- Keeps a small motor from sliding back out of its gearbox, and must come off by hand once the gearbox is unbolted from its wall.
- Datum: the motor's rear face, z toward the gearbox.
- Motor: 18 g, 15 mm across its two flats, with a round boss on the rear face, 10 mm across and 2 mm high.
- Gearbox neck: 17.2 mm across, with a hook on each side. Each hook is 4.8 mm wide, 4.5 mm long and 2.6 mm high, ramped toward the motor's rear; its square catching face is at z = 20.4.
- Two solder lugs stand on one flat near the rear, with 10.4 mm between them.
- After fitting, a flat wall stands 9.3 mm from the motor's centre line on one side. The hook on that side reaches into a 7 mm square opening in it.
- Knocks of 50 g pull with about 9 N.
- Indoor use; 4,000 a year.

A U-shaped strip round the motor's end does this with one flat blank. I cut it by laser from clear 0.6 mm PET and bend it hot to an inside radius of 1.5 mm. Thicker than 0.7 mm would foul the wall, which is 0.7 mm from the neck.

The legs are 9 mm wide to pass between the solder lugs. At the hooks they widen to 11.4 mm, so that 3 mm remains round each 5 × 5.4 mm window. The window's far edge lies at z = 20.4, right on the hook's catching face.

To go on, each leg springs out 2.6 mm. The strain is 3 × 0.6 × 2.6 / (2 × 20.4²) = 0.6 %, which PET takes again and again.

The base has a 10.2 mm eye for the motor's boss. That is wider than the strip, so the base grows into a pad that leaves 3 mm beyond the eye.

The model, in CadQuery:

```python
"""Strap. A U round the motor's end cap: its inside bottom on z = 0, its legs toward +z."""

import cadquery as cq

MOTOR_X = -25.4
NECK_WALL = 1
NECK_PLAY = 0.1
HOOK_X = -30
HOOK_L = 4.5
HOOK_W = 4.8
MOTOR_FLATS = 15
MOTOR_L = 25
MOTOR_TAIL_D = 10
STRAP_T, STRAP_W, STRAP_BEND_R, STRAP_WEB = 0.6, 9, 1.5, 3
STRAP_GAP = MOTOR_FLATS + 2 * (NECK_PLAY + NECK_WALL)
STRAP_HOOK = HOOK_X - (MOTOR_X - MOTOR_L)
STRAP_WINDOW = (HOOK_L + 0.5, HOOK_W + 0.6)
STRAP_EYE, STRAP_CORNER_R = MOTOR_TAIL_D + 0.2, 1
STRAP_PAD = [(7, STRAP_W / 2), (3.5, STRAP_EYE / 2 + STRAP_WEB), (-3.5, STRAP_EYE / 2 + STRAP_WEB), (-7, STRAP_W / 2)]

eye_end = STRAP_HOOK + STRAP_WEB
eye_start = STRAP_HOOK - STRAP_WINDOW[0] - STRAP_WEB


def bent_block(grown):
    return (
        cq.Workplane("XY", origin=(0, 0, -grown))
        .box(STRAP_GAP + 2 * grown, 2 * STRAP_EYE, eye_end + grown, centered=(True, True, False))
        .edges("|Y and <Z")
        .fillet(STRAP_BEND_R + grown)
    )


window = (
    cq.Workplane("YZ")
    .center(0, STRAP_HOOK - STRAP_WINDOW[0] / 2)
    .rect(STRAP_WINDOW[1], STRAP_WINDOW[0])
    .extrude(STRAP_GAP, both=True)
)
leg = (
    cq.Workplane("YZ")
    .center(0, eye_end / 2 - 1)
    .rect(STRAP_W, eye_end)
    .extrude(STRAP_GAP, both=True)
)
outline = (
    cq.Workplane("YZ")
    .center(0, (eye_start + eye_end) / 2)
    .rect(STRAP_WINDOW[1] + 2 * STRAP_WEB, eye_end - eye_start)
    .extrude(STRAP_GAP, both=True)
    .edges("|X")
    .fillet(STRAP_CORNER_R)
    .union(leg)
    .cut(window)
)
pad = (
    cq.Workplane("XY")
    .polyline(STRAP_PAD + [(-x, -y) for x, y in STRAP_PAD])
    .close()
    .extrude(-STRAP_T)
)
eye = cq.Workplane("XY").circle(STRAP_EYE / 2).extrude(STRAP_WEB, both=True)

result = bent_block(STRAP_T).cut(bent_block(0)).intersect(outline).union(pad).cut(eye)
```
